- Keeps a gripper's finger parallel while a crank swings it. Each finger has two, one above and one below.
- Datum: the pin on the gripper's base plate.
- Both pins are M3 screws, 31 mm apart, the same as the crank's own length.
- A gear turns beside the base pin, in the same plane as the upper link: axis 21.2 mm away, tooth tips at 16.8 mm radius.
- The other finger's base pin is 11 mm away.
- Swing: about 66°.
- Load: up to about 170 N lengthwise, push or pull, if one finger jams at servo stall and a single link takes it all.
- Play at the pins shows directly at the fingertips.
- 4,000 a year.

This is a member with a pin at each end and only push and pull along it, so a flat strip with two eyes is enough. It is laser-cut from 2 mm 5052.

The gear limits the eye. Between base pin and tooth tips there is 21.2 - 16.8 = 4.4 mm, and an eye 7.2 mm across leaves 0.8 mm free. That still gives 2 mm of metal round the hole.

The bar between the eyes is 3.2 mm wide. Its stress is 170 / (3.2 x 2) = 27 MPa, and at 31 mm long it is far from buckling. A 2 mm radius leads into each eye.

Both holes are reamed to 3.05 mm in one jig, which keeps the play small and the spacing equal on all links. Unequal links would tilt the finger or bind. They are tumbled and clear anodised.

CAD program (OpenSCAD, mm):

```openscad
// Claw link.

$fn = 96;

SHEET = 2;
PIVOT_HOLE = 3.05;  // reamed, to run on an M3 screw
CRANK = 31;
LINK_W = 3.2;
LINK_EYE = 7.2;

eps = 0.01;

module bar() {
    // round the inner corners where the bar meets the eyes
    offset(r = -SHEET) offset(delta = SHEET) {
        translate([0, -LINK_W / 2]) square([CRANK, LINK_W]);
        for (x = [0, CRANK])
            translate([x, 0]) circle(d = LINK_EYE);
    }
}

module link() {
    difference() {
        linear_extrude(SHEET) bar();
        for (x = [0, CRANK])
            translate([x, 0, -eps]) cylinder(d = PIVOT_HOLE, h = SHEET + 2 * eps);
    }
}

link();
```
